A solenoid's pressure tube needs a magnetic break, or the flux runs along the wall and skips the working gap. This part is that break.

It sits between a steel pole core and a steel guide tube, both 32 mm outside. All three share a 23 mm bore, which is finished in line once they are joined. The core ends in an outside cone, from 30 down to 25 mm over 3 mm of length, with a flat rim 1 mm wide at each end. The guide tube's end will be cut to match your part.

At rest the armature stands 3.7 mm from the pole face, which lies 2.1 mm behind the core's tip. The tube holds oil at up to 210 bar, and a coil with a 32.3 mm bore slides over it. We build 100,000 tubes a year.

The break must not carry flux, must bear 210 bar and must join to mild steel. Stainless 304, turned from tube and brazed at both ends, does all three.

Outside it is 32 mm and 12 mm long. Each end is hollowed to fit a cone from 30 to 25 mm over 3 mm, so at the bore only 6 mm of stainless shows. That exceeds the 3.7 mm working gap, so the short way for the flux is through the armature.

The sloping joints centre the pieces for brazing. Each has about 510 mm² with its two flat rims, against an end load of 21 x 415 = 8.7 kN: 17 N/mm². Hoop stress in the 4.5 mm wall is 66 N/mm².

Both ends are alike, so the ring cannot be fitted the wrong way round. The bore is finished after brazing, which removes any step between the three pieces.

The part in CadQuery (millimetres):

```python
"""Gap ring."""

import cadquery as cq

TUBE_D, TUBE_BORE = 32, 23
CONE_LAND = 1
RING_L, SCARF_L = 12, 3  # a short ring, which the solid core props against the pressure
SCARF_TIP, SCARF_RIM = TUBE_BORE + 2 * CONE_LAND, TUBE_D - 2 * CONE_LAND

ring = (
    cq.Workplane("XZ")
    .polyline(
        [
            (TUBE_D / 2, RING_L / 2),
            (TUBE_D / 2, 0),
            (SCARF_RIM / 2, 0),
            (SCARF_TIP / 2, SCARF_L),
            (TUBE_BORE / 2, SCARF_L),
            (TUBE_BORE / 2, RING_L / 2),
        ]
    )
    .close()
    .revolve(360, (0, 0, 0), (0, 1, 0))
    .mirror("XY", (0, 0, RING_L / 2), union=True)
)

result = ring
```
